We need a screw that clamps bare stranded cable, 13 to 127 mm², in an aluminium terminal. Measure everything from the floor of the terminal's cable bore, which is round and 16 mm across.

The thread is 11/16-16 UN, square to the cable, in a roof from 16 to 22.5 mm above the floor. The screw is wider than the bore, so the thread runs on down the bore's sides to 4.9 mm, and its 15.9 mm drill to 2.5 mm. The screw must reach down to 1.7 mm for the smallest cable and back out past the largest, 14.6 mm high, without rising above 38 mm. An upright wall stands 9.6 mm from its axis. The electrician uses a 3/8 in hex key from above, at up to 42.4 N·m, and must be able to retighten years later. The terminal is tin plated. Yearly need: 60,000.

Length comes first. With the point at 1.7 mm, the full thread should still pass through the roof's top at 22.5, so the screw needs 20.8 mm plus a 1 mm end chamfer. Backed out to 14.6 mm under a 38 mm ceiling, it can have 23.4 at most. It is 22 mm long.

It has no head, because the wall is only 0.9 mm from the thread. The key goes into a socket 9.65 mm across flats and 10 mm deep.

The point is a cone 5.5 mm high with a 9 mm flat. At 1.7 mm above the floor the bore is 9.9 mm wide, so the flat just enters, and the cone packs the strands outward.

The thrust is about 42.4 / (0.2 × 0.0175) = 12 kN. Boron steel is headed with its socket, thread rolled and hardened for this, then tin plated to suit the terminal.

CAD program (OpenSCAD, mm):

```openscad
// Wire screw. z = 0 is its point, not the bore's floor; the socket is at the top.

$fn = 96;

thread_d = 17.46;
screw_l = 22;
screw_edge = 1;
point_d = 9;
point_h = 5.5;
socket_af = 9.65;  // 3/8 in key
socket_depth = 10;

r = thread_d / 2;
eps = 0.01;

module screw() {
    difference() {
        rotate_extrude()
            polygon([
                [0, 0],
                [point_d / 2, 0],
                [r, point_h],
                [r, screw_l - screw_edge],
                [r - screw_edge, screw_l],
                [0, screw_l]
            ]);
        translate([0, 0, screw_l - socket_depth])
            cylinder(r = socket_af / 2 / cos(30), h = socket_depth + eps, $fn = 6);
    }
}

screw();
```
